Needed: the rotating root of a sewer camera head, joining its pan shaft to the fork that holds the camera. All lengths run forward from the fixed carrier's face, on the pan axis.

- Fixed nose: 57 mm across to 32.5, then 52 to 43. The part turns round it without contact and should keep grit from the seals inside.
- Pan shaft: 25.97 across, with a flange 44 x 4 whose back is at 56. The flange has six M3 countersunk screws and one 3 mm dowel on a 36 circle, the dowel midway between two screws.
- Fork: 90 outside, butting at 46. Bores 84 to about 57, then 82 to 73. Four radial M3 screws at 51.5.
- Circuit board: 69 across, on three M3 spacers on a 60 circle.
- Four screw heads at 49 radius, behind the part, must be reached by a straight key.
- 660 N sideways at 188; 1 bar inside.
- 150 a year.

Everything here is round about one axis, so the part is turned from 6061. The bore for the shaft and the recess round the nose are cut in one chucking, which keeps their gap even.

The back is a stepped recess, 58 then 53 across. It clears the nose by 0.5 mm all round and 1 mm at its end, a labyrinth against grit. Outside, a cone widens from 64 to 90. At 90 a key still passes to the screws behind.

The shaft's flange lies on a floor at 56, over an O-ring. The knock bends this joint by 660 x 132 mm = 87 N m, or about 4 x 87 / (6 x 0.036) = 1.6 kN on the most loaded M3 screw.

The fork slides over two steps, 83.8 and 81.8. Its screws bite in the larger one, so the O-ring on the smaller passes under their holes without touching them. Those threads are blind, as they lie on the wet side. A 72 mm bore in front houses the board.

CAD program (CadQuery, mm):

```python
"""Head base."""

import cadquery as cq

PITCH = {2: 0.4, 2.5: 0.45, 3: 0.5, 4: 0.7, 5: 0.8, 6: 1, 8: 1.25}  # ISO 261 coarse
GROOVES = {1.5: (2, 1.2), 2: (2.7, 1.5)}  # O-ring cord: groove width and depth
LEAD_IN = 0.5
TIGHT = 0.03
SKIRT, LABYRINTH = (48.5, 6.5), (35.5, 17.5)  # only the second of each is used here: the depths of the back recess's two steps
HEAD_DIA = 90
PAN_NOSE_D = 57
PAN_TIP_D = 52
PAN_PILOT = 26
PAN_DISC_PCD = 36
BASE_BACK, BASE_NECK, BASE_CONE, BASE_JOINT, BASE_FLOOR, BASE_END = 26.5, 64, 44, 46, 56, 73
BASE_STEP_D, BASE_STEP_END = 84, 57  # takes the fork's screws, so that the O-ring never touches their holes
BASE_SPIGOT = 82
BASE_PLAY = 0.2
BASE_BORE = 72
BASE_SCREW_AT = 51.5
HEAD_BOARD_PCD = 60


def turned(*points):
    """A solid turned about Z from (diameter, z) corners; a third number chamfers that corner."""
    corners = [cq.Vector(p[0] / 2, p[1]) for p in points]
    outline = []
    for i, p in enumerate(points):
        corner = corners[i]
        if len(p) > 2:
            for neighbour in (corners[i - 1], corners[(i + 1) % len(corners)]):
                outline.append(corner + (neighbour - corner).normalized() * p[2])
        else:
            outline.append(corner)
    return cq.Workplane("XZ").polyline(outline).close().revolve(360, (0, 0), (0, 1))


def o_groove(d, middle, cord, play=0):
    """Corners of an O-ring groove in a diameter d, in rising z. It is shallower where the bore has much play."""
    width, depth = GROOVES[cord]
    root = d + play - 2 * depth
    return [(d, middle - width / 2), (root, middle - width / 2), (root, middle + width / 2), (d, middle + width / 2)]


def tapped(m, depth):
    """The cutter of a blind tapped hole, its mouth at the origin and its way out along Z."""
    d, drilled = round(m - PITCH[m] + 0.01, 1), depth + 2 * PITCH[m]
    return turned((0, 0), (m, 0), (m, -depth), (d, -depth), (d, -drilled), (0, -drilled - 0.3 * d))


def seat(d, depth):
    """The cutter of a small reamed hole with a countersunk mouth."""
    pilot, drilled = round(d - 0.2, 1), depth + 0.8
    return turned((0, 0), (d + 2 * 0.3, 0), (d, -0.3), (d, -depth), (pilot, -depth), (pilot, -drilled), (0, -drilled))


def ring_of(tool, count, pcd, z, start=0):
    """Copies of a cutter around Z, each turned with its place."""
    return (
        cq.Workplane("XY", origin=(0, 0, z))
        .polarArray(pcd / 2, start, 360, count)
        .eachpoint(lambda loc: tool.val().moved(loc))
    )


PAN_TRACK_END = BASE_BACK + LABYRINTH[1]
BASE_SEAL_AT = BASE_END - 3
BASE_SKIRT, BASE_LABYRINTH = (PAN_NOSE_D + 1, BASE_BACK + SKIRT[1]), (PAN_TIP_D + 1, PAN_TRACK_END)  # over the pan housing's nose
BASE_GLAND = (PAN_PILOT + 2 * GROOVES[1.5][0], BASE_FLOOR - GROOVES[1.5][1])


def make_head_base():
    """Turns with the pan shaft, and holds the head board. Origin at the carrier's face."""
    spigot, step = BASE_SPIGOT - BASE_PLAY, BASE_STEP_D - BASE_PLAY
    base = turned(
        (BASE_SKIRT[0], BASE_BACK),
        (BASE_NECK, BASE_BACK),
        (HEAD_DIA, BASE_CONE),
        (HEAD_DIA, BASE_JOINT, LEAD_IN),
        (step, BASE_JOINT),
        (step, BASE_STEP_END, LEAD_IN),
        (spigot, BASE_STEP_END),
        *o_groove(spigot, BASE_SEAL_AT, 1.5, BASE_PLAY),
        (spigot, BASE_END, 0.8),
        (BASE_BORE, BASE_END, LEAD_IN),
        (BASE_BORE, BASE_FLOOR),
        (BASE_GLAND[0], BASE_FLOOR),
        BASE_GLAND,
        (PAN_PILOT, BASE_GLAND[1], 0.3),
        (PAN_PILOT, PAN_TRACK_END),
        BASE_LABYRINTH,
        (BASE_LABYRINTH[0], BASE_SKIRT[1]),
        BASE_SKIRT,
    )
    screw_tap = tapped(3, 8).rotate((0, 0, 0), (0, 1, 0), 90)  # blind: they lie on the wet side of the O-ring
    floor_tap = tapped(3, 7)
    dowel = seat(3 - TIGHT, 5)
    return (
        base.cut(ring_of(screw_tap, 4, BASE_STEP_D, BASE_SCREW_AT, 45))
        .cut(ring_of(floor_tap, 3, HEAD_BOARD_PCD, BASE_FLOOR, 90))
        .cut(ring_of(floor_tap, 6, PAN_DISC_PCD, BASE_FLOOR))
        .cut(ring_of(dowel, 1, PAN_DISC_PCD, BASE_FLOOR, 30))
    )


result = make_head_base()
```
